- A servo that tilts two antenna panels stands on the lid of a drone's radio box. The lid is a 1.5 mm laminate plate and would flex under it. This piece stiffens it from below, in the direction of the servo's push.
- Datum: the middle of the box's length, on the lid's underside.
- The servo's cradle is bolted down with two M3 x 20 bolts at -7.9 and +42.1 mm. Cradle foot and lid take 4.5 mm of their length.
- The lid rests front and rear on blocks whose inner faces are 109 mm from the datum.
- Load: the servo's link pushes or pulls nearly level, 24 to 34 mm above the lid. That rocks the cradle with 2.1 N m lasting and up to 7.6 N m at stall.
- Leads run 20 mm below the lid.
- Damp air, no direct rain; 120 a year.

At stall the link rocks the cradle with up to 7.6 N m. A thin lid alone would bend and let the panels' aim wander, so a bar must spread this moment toward the supported ends.

I saw the bar from phenolic laminate, the lid's own kind of material, so the glued joint isn't strained by heat. It is 216 mm long and stops 1 mm short of each block, so it drops in without fitting.

The section is 7 mm wide and 10 high. The moment gives 7,600 / 216 = 35 N at each end, hence 3.5 N m at the inner bolt. Across the 3.4 mm hole the section modulus is 60 mm³, so stress peaks at 59 MPa, and at 16 MPa in lasting use. The lid shares some of it.

Two drilled holes take the cradle's bolts. With 10 mm of bar, the 20 mm bolt has 5.5 mm left for a lock nut.

The model, in FreeCAD:

```python
"""Lid rib. The origin is the bar's middle, 5 mm below the lid's underside."""

import FreeCAD as App
import Part
from FreeCAD import Vector

M3_CLEAR = 3.4
POST = 6
BOX_X0 = -97
BOX_X1 = 135
BOX_WALL = 1
LID_RIB_W, LID_RIB_H, LID_RIB_GAP = 7, 10, 1
BAR_X = -54
CRANK_Y = -37
SERVO_BEHIND = 80
SERVO_L = 40.4
SERVO_AXIS = 10.1
HORN_TOP = 17
CRADLE_FOOT = 24
CRADLE_SCREWS = 50
BOX_X, BOX_L = (BOX_X0 + BOX_X1) / 2, BOX_X1 - BOX_X0
SERVO_MID = SERVO_AXIS - SERVO_L / 2
SIDES = (-1, 1)
SERVO_X, SERVO_Y = BAR_X + SERVO_BEHIND, CRANK_Y + HORN_TOP
LID_RIB_Y, LID_RIB_L = SERVO_Y + CRADLE_FOOT - 6, BOX_L - 2 * (BOX_WALL + POST + LID_RIB_GAP)
CRADLE_BOLTS = [(SERVO_X - SERVO_MID + s * CRADLE_SCREWS / 2, LID_RIB_Y) for s in SIDES]

# carries the servo's reaction to the front and rear walls
rib = Part.makeBox(LID_RIB_L, LID_RIB_W, LID_RIB_H, Vector(-LID_RIB_L / 2, -LID_RIB_W / 2, -LID_RIB_H / 2))
for x, _ in CRADLE_BOLTS:
    rib = rib.cut(Part.makeCylinder(M3_CLEAR / 2, LID_RIB_H, Vector(x - BOX_X, 0, -LID_RIB_H / 2)))

result = rib
Part.show(result)
```
